This is the part that heats the hull plate: 35 kW at 25 kHz, a few millimetres off red-hot steel, cooled by water at 4 bar.

It plugs into a transformer with two collets for 8 mm tube, 9.6 mm apart, which carry both current and water and end 34 mm behind its face. Take the point midway between them in that face as datum. Both connections run down inside one insulating tube of 19 mm bore, centred on the datum.

The heating end lies in a round recess of a magnetic core, 100 mm across and 9 mm deep. The recess's floor is 269 mm below the datum. Its axis is offset 15.8 mm along the collets' line and 18 mm across it. The core has a window for the connections, and cement will fill the rest. The part is a wear item: five a year, plus spares.

Water and current share one path, so I bend the coil from a single length of 8 mm annealed copper tube, with no joint near the heat. The wall is 1 mm. At 25 kHz the current keeps to the outer 0.4 mm, and a 6 mm bore is left for water.

The heating end is two flat turns, made of half circles of 18, 25, 32 and 39 mm radius with 12 mm straights between them. Neighbouring turns lie 14 mm apart, with a 6 mm gap for cement. The farthest point is 49 mm from the recess's axis, just inside its 50 mm.

The outer end has to return to the collets, so it climbs back over the turns at 40°, on a 12 mm radius, through the core's window. The two legs then rise side by side, 1.6 mm apart, so that their fields cancel. Together they are 17.6 mm wide and fit the 19 mm bore. The copper is left bare: a mica strip parts the legs, and cement the turns.

The model, in CadQuery:

```python
"""Coil."""

import math
import cadquery as cq

TRANSFORMER_END = 120
COIL_FACE = 400
COIL_TUBE = 8
COIL_RADII, COIL_BEND, COIL_LEAD, COIL_SOCKET, CROSSOVER = (18, 25, 32, 39), 12, 12, 34, 40  # the outer end climbs back over the turns at this angle
CEMENT_UNDER = 2


def polar(r, angle):
    return r * math.cos(math.radians(angle)), r * math.sin(math.radians(angle))


COIL_Z, COIL_PITCH = COIL_FACE - CEMENT_UNDER - COIL_TUBE / 2, COIL_RADII[2] - COIL_RADII[0]
CROSS_IN, CROSS_UP = polar(2 * COIL_BEND, CROSSOVER)
COIL_LEG = COIL_Z - COIL_BEND - TRANSFORMER_END + COIL_SOCKET
COIL_START = (COIL_RADII[3] - 2 * COIL_PITCH, -COIL_BEND - COIL_LEAD / 2, TRANSFORMER_END - COIL_SOCKET)
COIL_MOVES = (("FEED", COIL_LEG), ("BEND", 90, COIL_BEND), ("FEED", COIL_LEAD), ("TURN", 90),
              *[move for r in COIL_RADII for move in (("BEND", 180, r), ("FEED", COIL_LEAD))], ("TURN", -CROSSOVER), ("BEND", 180, COIL_BEND), ("FEED", COIL_LEAD),
              ("TURN", -90 - CROSSOVER), ("BEND", 90, COIL_BEND), ("FEED", COIL_LEG - CROSS_UP))


def swing(a, b, angle):
    """Unit vector a turned by angle toward b, which is square to it."""
    along, across = polar(1, angle)
    return a * along + b * across


def coil_path():
    at, heading, toward, path = cq.Vector(*COIL_START), cq.Vector(0, 0, 1), cq.Vector(0, 1, 0), []
    for word, amount, *radius in COIL_MOVES:
        if word == "TURN":
            toward = swing(toward, heading.cross(toward), amount)
            continue
        if word == "FEED":
            path.append(cq.Edge.makeLine(at, at + heading * amount))
        else:
            centre, back = at + toward * radius[0], heading * -1
            path.append(cq.Edge.makeThreePointArc(*[centre - swing(toward, back, amount * k / 2) * radius[0] for k in range(3)]))
            heading, toward = swing(heading, toward, amount), swing(toward, back, amount)
        at = path[-1].endPoint()
    return cq.Wire.assembleEdges(path)


def make_coil(d=COIL_TUBE, bore=COIL_TUBE - 2):
    """Two flat turns of water-cooled copper tube between two legs.

    z points down, toward the hull plate, from an origin on the recess's axis; the brief's datum is at (15.8, -18, 120).
    """
    profile = cq.Workplane("XY", origin=COIL_START).circle(d / 2)
    if bore:
        profile = profile.circle(bore / 2)
    return profile.sweep(coil_path())


result = make_coil()
```
